Your part joins a gripper head to the tool housing below it. The housing is closed by a flat cover with flush screws, and it must come off from the wrist side while your part stays on the head.

Origin on the tool's axis. The head's back is flat, with four M4 threads, 8.2 mm deep, at (±17.5, ±12). Two 3 mm dowels stand out of it at (±29.5, 0) and run on into the housing.

The cover's outline is a 72 mm round with a 51 mm wide nose that ends at y = -58. Four M3 screws come up through it on a 61 mm circle, at 45 degrees to the axes. Their tips stand 5.7 mm above the cover.

The worst loads are 200 N sideways on the head, 35 mm above its back, and 200 N pulling it off, 61 mm from the axis. We build 300 a year.

Two sets of screws from the same side need a plate between them: one set fixes the plate to the head, and the other pulls the housing onto the plate. I mill it from 6061 and anodise it.

It is 7 mm thick, so the M3 tips end inside it with 5.7 mm of thread engaged. The M4 screws are countersunk from the housing's side, in a ring-shaped recess 2 mm deep. Only 5 mm of plate remains there, so a standard 12 mm screw still puts 7 mm of thread into the head. The recess lies between diameters of 15 and 53 mm, which takes in the whole of each screw head.

The dowels pass through 3.1 mm holes. They set the position, and hold it if a knock makes the clamped faces slip. The outline follows the cover, and the edge toward the head is rounded by 3 mm.

The model, in CadQuery:

```python
"""Adapter plate."""

import math
import cadquery as cq

M3 = (3, 0.5, 2.5, 3.4)
M4 = (4, 0.7, 3.3, 4.5)
SINK = 2.24  # ISO 10642 head, in thread diameters
AIR_X = 17.5
MOUNT_HOLES = [(x, y) for x in (-AIR_X, AIR_X) for y in (-12, 12)]
DOWEL_X = 29.5
DOWEL_SLIP = 3.1
PLATE_D = 72
ADAPTER_T = 7
NOSE_Y = -58
NOSE_W = 51
NOSE_CORNER = 5
BOLT_R = 30.5
RECESS_D, RECESS_DEPTH, HUB_D, ADAPTER_ROUND = 53, 2, 15, 3


def circle_of(radius, count, start=0):
    """Evenly spaced points on a circle about the tool's axis."""
    return [(radius * math.cos(a), radius * math.sin(a)) for a in (math.radians(start + 360 * k / count) for k in range(count))]


BOLTS = circle_of(BOLT_R, 4, 45)
DOWELS = [(-DOWEL_X, 0), (DOWEL_X, 0)]


def plate_outline(z):
    """The cover's plan, which this plate follows: a round with a nose."""
    x, y = NOSE_W / 2 - NOSE_CORNER, NOSE_Y + NOSE_CORNER
    side = math.atan2(y, x) + math.acos((PLATE_D / 2 - NOSE_CORNER) / math.hypot(x, y))
    c, s = math.cos(side), math.sin(side)
    return (
        cq.Workplane("XY", origin=(0, 0, z))
        .moveTo(PLATE_D / 2 * c, PLATE_D / 2 * s)
        .lineTo(x + NOSE_CORNER * c, y + NOSE_CORNER * s)
        .tangentArcPoint((x, NOSE_Y), relative=False)
        .lineTo(-x, NOSE_Y)
        .tangentArcPoint((-x - NOSE_CORNER * c, y + NOSE_CORNER * s), relative=False)
        .lineTo(-PLATE_D / 2 * c, PLATE_D / 2 * s)
        .threePointArc((0, PLATE_D / 2), (PLATE_D / 2 * c, PLATE_D / 2 * s))
        .close()
    )


recess = cq.Workplane("XY").circle(RECESS_D / 2).circle(HUB_D / 2).extrude(RECESS_DEPTH)
recess_floor = cq.Plane(origin=(0, 0, RECESS_DEPTH), xDir=(1, 0, 0), normal=(0, 0, -1))

adapter = (
    plate_outline(0)
    .extrude(ADAPTER_T)
    .faces(">Z")
    .edges()
    .fillet(ADAPTER_ROUND)
    .cut(recess)
    .copyWorkplane(cq.Workplane(recess_floor))
    .pushPoints(MOUNT_HOLES)
    .cskHole(M4[3], SINK * M4[0], 90)
    .copyWorkplane(cq.Workplane("XY", origin=(0, 0, ADAPTER_T)))
    .pushPoints(BOLTS)
    .hole(M3[0])
    .pushPoints(DOWELS)
    .hole(DOWEL_SLIP)
)

result = adapter
```
